- Side member of a stacker's leg; two rails, 88 apart, hold a load roller between them. 800 a year.
- Datum: floor under the roller's axle; x toward the truck's body.
- Fixed 20 mm axle pin at 40 above the floor, locked against turning and sliding. Each rail takes up to 3.55 kN upward from it.
- The rail passes through the body's wall, x 912 to 924. A block, x 812 to 912 and 45 high, ties the outer rail to the mast.
- Plates 10 thick join the two rails from x 70 to the wall, at heights 26 to 36 and 71 to 81.
- A nose piece closes the pair at x -58, height 26 to 71.
- A fork comes down over the leg: its underside stops at 84, and its inside leaves 29 outward from each rail's inner face.
- Wet or dusty floors, and kerbs of a few millimetres.

The rail must be strong within 84 mm of the floor, so it is S355 plate, 20 thick and 55 high, plasma-cut to 991 mm. Its top at 81 clears the fork by 3 mm, and its thickness leaves 9 mm at the side.

Alone it would see 3550 N x 812 mm / 10,083 mm³ = 286 MPa at the block. With the joining plates, the closed leg sees 109 MPa there.

The underside is at 26 mm, which would leave only 4 mm under the pin's bore. It therefore dips to 14 mm there, for 16 mm of metal, with a slope on each side so that a small kerb can't catch it.

The bore is reamed in line through both rails after welding, so the pin slides in. It has a 1 mm lead-in. An M8 thread from the top edge meets the bore and takes the screw that locks the pin.

The model, in build123d:

```python
"""Leg rail. Here x starts at the truck's bumper and runs toward the leg's nose, against the brief's x; the roller's axle is at x = 1265. z = 0 is the floor."""

from build123d import *

LEG_X = (332, 1323)
LEG_Z = (26, 81)
RAIL_T = 20
LOAD_X = 1265
LOAD_D = 80
LOAD_PIN = 20
EDGE, LEAD_IN = 0.5, 1  # chamfers
CUT = Mode.SUBTRACT
DOWNWARD = (Align.CENTER, Align.CENTER, Align.MAX)


def side(y):
    """The upright plane along the truck at y, with x and z as its axes; it faces -y."""
    return Plane.XZ.offset(-y)


def on(way, at, points):
    """Places on a face that looks along way ("+x", "-z", ...) and lies at that coordinate."""
    axis, sign = "xyz".index(way[1]), 1 if way[0] == "+" else -1
    normal = [sign * (k == axis) for k in range(3)]
    across = [(0, sign, 0), (-sign, 0, 0), (1, 0, 0)][axis]
    return [Plane((*p[:axis], at, *p[axis:]), x_dir=across, z_dir=normal).location for p in points]


def outline(corners, mode=Mode.ADD):
    """A polygon in the open sketch; a corner's third number is its radius."""
    points = [c[:2] for c in corners]
    if sum(a[0] * b[1] - a[1] * b[0] for a, b in zip(points, points[1:] + points[:1])) < 0:
        points.reverse()
    face = Face(Wire.make_polygon(points))
    for x, y, r in (c for c in corners if len(c) > 2):
        face = face.fillet_2d(r, [face.vertices().sort_by_distance((x, y, 0))[0]])
    add(face, mode=mode)


def drill(places, d, depth):
    with Locations(*places):
        Cylinder(d / 2, depth, align=DOWNWARD, mode=CUT)


def lead_in(places, d, size=EDGE):
    """A chamfer at the mouth of a bore."""
    with Locations(*places):
        Cone(d / 2, d / 2 + size, size, align=DOWNWARD, mode=CUT)


(x0, x1), (z0, z1), axle = LEG_X, LEG_Z, on("+y", 0, [(LOAD_X, LOAD_D / 2)])
with BuildPart() as rail:
    with BuildSketch(side(0)):
        outline([(x0, z0), (LOAD_X - 120, z0), (LOAD_X - 22, 14, 40), (LOAD_X + 22, 14, 40), (x1, z0), (x1, z1, 8), (x0, z1)])
    extrude(amount=RAIL_T)
    drill(axle, LOAD_PIN, RAIL_T)
    lead_in(axle, LOAD_PIN, LEAD_IN)
    drill(on("+z", z1, [(LOAD_X, -RAIL_T / 2)]), 8, z1 - LOAD_D / 2)  # locks the pin

result = rail.part
```
